- Top plate of a racing quadcopter: carries the battery, and lets pupils see the boards below.
- Datum: middle of the craft, x right, y to the nose, mm.
- Posts with M3 threads at x ±22.5 and y -81, 0 and 81.
- Battery 105 x 35, lying lengthwise with its middle at y 0 to 16, under a 20 wide strap. Battery and extras press down with 15 N.
- A transmitter board hangs below on M2 countersunk screws at (±14.5, 46.5), under the battery.
- Two camera plates, 2 thick, each with a tab 8 long, centred at (±14.5, 68.5).
- A pin must reach a button below (-14.6, 18.5).
- Two rod antennas are tied along the sides, behind the middle. The left one lies on top, and its lead comes up from the transmitter near (-19.5, 55).
- Propeller guards take M3 screws at (±22.5, ±73.5).
- Propeller discs: radius 63.5 about (±97.5, ±66.5).
- 1,000 a year, without a dedicated tool.

Pupils must see through it and it will be knocked, so it is clear polycarbonate, 2 mm thick, routed from sheet. If a 26 mm strip between the middle posts took all 15 N, it would reach 10 MPa and sag 0.7 mm.

Behind y = -13 the deck is open, 37 x 61 mm, which saves 5 g. At most 40 mm of the battery's tail overhangs the opening. The rails left on each side are 9.5 mm wide, and the antennas are tied to them.

The strap passes through two slots, 23 x 2.5 mm, just outside the battery. The transmitter's screws sit in 90° countersinks 4.68 mm across, which put the heads 0.1 mm below the surface, clear of the battery.

A 4 mm hole lets a pin reach the button. At its widest the deck is 62 mm, about 4 mm clear of the propeller discs.

The part in FreeCAD (millimetres):

```python
"""Deck."""

import FreeCAD as App
import Part
from FreeCAD import Vector

PLATE_T = 2
M3_CLEAR = 3.2
M2_CLEAR = 2.2
EDGE_R, WINDOW_R = 3, 1.8
HALF_W = 28.5
POST_X = 22.5
POST_Y = 81
POSTS = [(s * POST_X, y) for s in (-1, 1) for y in (-POST_Y, 0, POST_Y)]
DECK_HALF_W = 28
DECK_EDGE = [(15, -82.5), (20, -86), (29.5, -86), (DECK_HALF_W, -77), (DECK_HALF_W, 22), (31, 28), (31, 54), (HALF_W, 62),
             (HALF_W, 78), (30.5, 87), (20, 87), (15, 83.5), (10, 83.5), (10, 65.5)]
DECK_WINDOW_Y, DECK_WINDOW = 56.5, (26, 11)
LEAD_SLOT_AT, LEAD_SLOT_L, LEAD_SLOT_W = (19.5, 55), 13, 3
BAY_Y, BAY = -43.5, (37, 61)  # the opening behind the middle posts
STRAP_SLOT_AT, STRAP_SLOT_L, STRAP_SLOT_W = (20, 16), 23, 2.5  # for a 20 mm strap
GUARD_HOLE_Y, TAIL_HOLE_AT = 73.5, (8.5, -78.5)
BUTTON_AT, BUTTON_HOLE = (-14.6, -6.5), 4  # a pin reaches the flight controller's boot button
PIVOT_Y = 76
CHEEK_X = 13.5
CHEEK_BACK = -11.5
TAB_L = 8
TAB_PLAY = 0.05
SLOT_RELIEF = 1.6
TAB_SLOT_W = PLATE_T + 0.3  # the tabs are as thick as the sheet comes
TAB_Y = PIVOT_Y + CHEEK_BACK + TAB_L / 2
STACK_Y = 25
VTX_Y = 53.5
VTX_HOLE_AT = (14.5, -7)
SUNK_HEAD_D, SUNK = 4.48, 0.1  # ISO 10642 M2: the transmitter's screw heads lie below the battery's bed
SINK_D = SUNK_HEAD_D + 2 * SUNK
VTX_SCREWS = [(s * VTX_HOLE_AT[0], VTX_Y + VTX_HOLE_AT[1]) for s in (-1, 1)]


def mirrored(half):
    """An outline from its right half."""
    return half + [(-x, y) for x, y in reversed(half) if x]


def four(points):
    return [(a * x, b * y) for a in (-1, 1) for b in (-1, 1) for x, y in points]


def rounded(points, radius):
    outline = Part.makePolygon([Vector(x, y, 0) for x, y in points + points[:1]])
    plate = Part.Face(outline).extrude(Vector(0, 0, PLATE_T))
    corners = [e for e in plate.Edges if e.BoundBox.ZLength > PLATE_T / 2]
    return plate.makeFillet(radius, corners)


def window(y, size):
    w, h = size[0] / 2, size[1] / 2
    return [(-w, y - h), (w, y - h), (w, y + h), (-w, y + h)]


def line(a, b):
    return Part.makeLine(Vector(*a), Vector(*b))


def arc(a, b, c):
    return Part.Arc(Vector(*a), Vector(*b), Vector(*c)).toShape()


def slot(at, length, width):
    """A slot along y."""
    r = width / 2
    h = length / 2 - r
    outline = Part.Wire([
        line((r, -h), (r, h)),
        arc((r, h), (0, h + r), (-r, h)),
        line((-r, h), (-r, -h)),
        arc((-r, -h), (0, -h - r), (r, -h)),
    ])
    return Part.Face(outline).extrude(Vector(0, 0, PLATE_T)).translated(Vector(*at))


def tab_slot(at):
    w, h = TAB_SLOT_W / 2, (TAB_L + TAB_PLAY) / 2
    r = SLOT_RELIEF / 2
    low = h - SLOT_RELIEF
    outline = Part.Wire([  # the cutter runs past the tab's square corners
        line((-w, -h), (w, -h)),
        arc((w, -h), (w + r, -h + r), (w, -low)),
        line((w, -low), (w, low)),
        arc((w, low), (w + r, h - r), (w, h)),
        line((w, h), (-w, h)),
        arc((-w, h), (-w - r, h - r), (-w, low)),
        line((-w, low), (-w, -low)),
        arc((-w, -low), (-w - r, -h + r), (-w, -h)),
    ])
    return Part.Face(outline).extrude(Vector(0, 0, PLATE_T)).translated(Vector(*at))


def hole(at, radius):
    return Part.makeCylinder(radius, PLATE_T + 2, Vector(at[0], at[1], -1))


deck = rounded(mirrored(DECK_EDGE), WINDOW_R)

cuts = [rounded(window(DECK_WINDOW_Y, DECK_WINDOW), WINDOW_R),
        rounded(window(BAY_Y, BAY), EDGE_R)]
cuts += [slot(at, LEAD_SLOT_L, LEAD_SLOT_W) for at in mirrored([LEAD_SLOT_AT])]
cuts += [slot(at, STRAP_SLOT_L, STRAP_SLOT_W) for at in mirrored([STRAP_SLOT_AT])]
cuts += [tab_slot((s * (CHEEK_X + PLATE_T / 2), TAB_Y)) for s in (-1, 1)]
cuts += [hole(at, M3_CLEAR / 2) for at in POSTS + four([(POST_X, GUARD_HOLE_Y)]) + mirrored([TAIL_HOLE_AT])]
cuts += [hole(at, M2_CLEAR / 2) for at in VTX_SCREWS]
cuts.append(hole((BUTTON_AT[0], STACK_Y + BUTTON_AT[1]), BUTTON_HOLE / 2))
for cutter in cuts:
    deck = deck.cut(cutter)

sink_depth = (SINK_D - M2_CLEAR) / 2  # a 90 degree countersink
for x, y in VTX_SCREWS:
    deck = deck.cut(Part.makeCone(M2_CLEAR / 2, SINK_D / 2, sink_depth, Vector(x, y, PLATE_T - sink_depth)))

result = deck
Part.show(result)
```
